This part closes a CF40 vacuum port and carries a thin tube with four electrical pins. Depths run outward from the bolt face.

- Port: 70 mm across, six M6 bolts on 58.7, knife edge on 41.9, copper gasket 48.15 × 37 × 2. Helium must reach the gasket's rim for leak tests.
- Tube: Kovar, 15 outside, 13.5 bore. It starts at depth 20 with a register 14.25 across and 0.4 deep. The joint must be hermetic and survive 450 °C.
- Pins: on a 5.5 circle at 0, 90, 180 and 270°, tips at depth 4.5.
- A 13.2 mm round connector slides in from the vacuum side. Its groove is 2.7 wide, with its floor 4.2 from the axis, and ends 18 from the nose. It may enter only with the groove at 135°, must be centred within 0.2 a side before reaching the pins, and must stop short of depth 20.
- Load: 100 N sideways, acting at depth 82 on a plug at the tube's end.
- 300 a year.

The port fixes the front: a 48.3 recess that centres the gasket, and a knife tip 0.65 under the face with a 20° flank that pushes the copper against the recess wall. Two grooves 1.8 wide lead helium in, between bolt holes.

304 stainless suits the vacuum and the weld. It grows about 0.55% more than Kovar at 450 °C, so I don't weld the tube to the solid body. The back ends in an 8 mm stub, 15 × 13.5 like the tube, which shares the strain. A 14.2 spigot centres the joint. The side load gives 100 × 70 / 114 = 61 MPa at the stub's root.

A key 2.4 wide reaches in to 4.4 from the axis at 135°, so it fits the connector's groove and stops its end. Behind it the bore tapers to 13.5 by depth 4.5, which centres the connector within 0.15 a side just as it meets the pins.

The body is turned from bar, with stub and bore in one chucking. Holes, key and grooves are drilled and milled.

CAD program (OpenSCAD, mm):

```openscad
// Flange.

$fn = 192;
eps = 0.01;

FLANGE_D = 70;
FLANGE_T = 12;
RIM_CHAMFER = 0.5;
RIM_GROOVE_W = 1;
RIM_GROOVE_DEPTH = 0.5;
BOLTS = 6;
BOLT_CIRCLE = 58.7;
BOLT_START = 30;
BOLT_HOLE = 6.7;
BOLT_SINK = 7.3;
RECESS_D = 48.3;
KNIFE_D = 41.9;
KNIFE_DEPTH = 0.65;
FLOOR_DEPTH = 1.5;
KNIFE_FLANK = 20;
KNIFE_BACK = 70;
RECESS_CORNER = 0.5;
FLOOR_D = KNIFE_D - 2 * (FLOOR_DEPTH - KNIFE_DEPTH) / tan(KNIFE_BACK);
LEAK_W = 1.8;
LEAK_DEPTH = 0.8;
MOUTH_D = 15;
EDGE = 0.2;
KEY_ANGLE = 135;
KEY_W = 2.4;
KEY_T = 1.8;
KEY_TIP_R = 4.4;
KEY_ROOT = 1;
THROAT_D = MOUTH_D + 0.1;  // bored behind the key, just clear of the milled mouth
THROAT_L = 0.4;
LEAD_IN = 0.8;  // ends level with the pin tips, so the bore centres the insert first
STUB_L = 8;
STUB_ROOT = 0.4;
SEAM_DEPTH = FLANGE_T + STUB_L;
SPIGOT_D = 14.2;  // centres the sleeve, and melts into the weld
SPIGOT_L = 0.4;
SLEEVE_D = 15;
SLEEVE_BORE = 13.5;

function arc(centre, r, from, to, steps) =
    [for (i = [0:steps])
        let (a = from + (to - from) * i / steps)
        centre + r * [cos(a), sin(a)]];

// disc with rim groove, weld stub and spigot
module body() {
    r = FLANGE_D / 2;
    groove_top = -(FLANGE_T - RIM_GROOVE_W) / 2;
    groove_bottom = groove_top - RIM_GROOVE_W;
    rotate_extrude()
        polygon(concat(
            [[0, 0], [r - RIM_CHAMFER, 0], [r, -RIM_CHAMFER],
             [r, groove_top], [r - RIM_GROOVE_DEPTH, groove_top],
             [r - RIM_GROOVE_DEPTH, groove_bottom], [r, groove_bottom],
             [r, -FLANGE_T + RIM_CHAMFER], [r - RIM_CHAMFER, -FLANGE_T]],
            arc([SLEEVE_D / 2 + STUB_ROOT, -FLANGE_T - STUB_ROOT], STUB_ROOT, 90, 180, 24),
            [[SLEEVE_D / 2, -SEAM_DEPTH], [SPIGOT_D / 2, -SEAM_DEPTH],
             [SPIGOT_D / 2, -SEAM_DEPTH - SPIGOT_L], [0, -SEAM_DEPTH - SPIGOT_L]]));
}

// gasket recess with the knife edge
module recess() {
    corner_x = RECESS_D / 2 - RECESS_CORNER;
    corner_z = -KNIFE_DEPTH - (corner_x - KNIFE_D / 2) * tan(KNIFE_FLANK)
        + RECESS_CORNER / cos(KNIFE_FLANK);
    rotate_extrude()
        polygon(concat(
            [[0, eps], [0, -FLOOR_DEPTH], [FLOOR_D / 2, -FLOOR_DEPTH],
             [KNIFE_D / 2, -KNIFE_DEPTH]],
            arc([corner_x, corner_z], RECESS_CORNER, -90 - KNIFE_FLANK, 0, 24),
            [[RECESS_D / 2, eps]]));
}

// bore behind the key
module bore() {
    translate([0, 0, -FLOOR_DEPTH - KEY_T])
        rotate_extrude()
            polygon([[0, 0], [0, -SEAM_DEPTH], [SLEEVE_BORE / 2, -SEAM_DEPTH],
                     [SLEEVE_BORE / 2, -THROAT_L - LEAD_IN],
                     [THROAT_D / 2, -THROAT_L], [THROAT_D / 2, 0]]);
}

// outline of the keyed mouth, widened all round by grow
function mouth_outline(grow) =
    let (
        root_y = KEY_W / 2 + KEY_ROOT,
        root_x = sqrt(pow(MOUTH_D / 2 - KEY_ROOT, 2) - pow(root_y, 2)),
        a = atan2(root_y, root_x)
    )
    concat(
        arc([0, 0], MOUTH_D / 2 + grow, a + 2, 358 - a, 160),
        arc([root_x, -root_y], KEY_ROOT + grow, -a, 90, 24),
        arc([KEY_TIP_R + KEY_W / 2, 0], KEY_W / 2 - grow, 270, 90, 48),
        arc([root_x, root_y], KEY_ROOT + grow, -90, a, 24));

// keyed mouth with its chamfered edge
module mouth() {
    levels = [[0, -FLOOR_DEPTH - KEY_T - eps],
              [0, -FLOOR_DEPTH - EDGE],
              [EDGE + eps, -FLOOR_DEPTH + eps]];
    n = len(mouth_outline(0));
    points = [for (l = levels) for (p = mouth_outline(l[0])) [p[0], p[1], l[1]]];
    sides = [for (k = [0:len(levels) - 2]) for (i = [0:n - 1])
        let (p = k * n + i, q = k * n + (i + 1) % n)
        each [[p, p + n, q + n], [p, q + n, q]]];
    bottom = [for (i = [0:n - 1]) i];
    top = [for (i = [n - 1:-1:0]) (len(levels) - 1) * n + i];
    polyhedron(points, concat([bottom, top], sides), convexity = 4);
}

// bolt hole, countersunk on both faces
module bolt_hole() {
    sink = (BOLT_SINK - BOLT_HOLE) / 2;
    rotate_extrude()
        polygon([[0, eps], [BOLT_SINK / 2 + eps, eps], [BOLT_HOLE / 2, -sink],
                 [BOLT_HOLE / 2, -FLANGE_T + sink],
                 [BOLT_SINK / 2 + eps, -FLANGE_T - eps], [0, -FLANGE_T - eps]]);
}

difference() {
    body();
    recess();
    bore();
    rotate([0, 0, KEY_ANGLE])
        mouth();
    for (i = [0:BOLTS - 1])
        rotate([0, 0, BOLT_START + i * 360 / BOLTS])
            translate([BOLT_CIRCLE / 2, 0, 0])
                bolt_hole();
    // leak-test grooves
    for (a = [0, 180])
        rotate([0, 0, a])
            translate([RECESS_D / 2 - EDGE, -LEAK_W / 2, -LEAK_DEPTH])
                cube([FLANGE_D / 2, LEAK_W, LEAK_DEPTH + eps]);
}
```
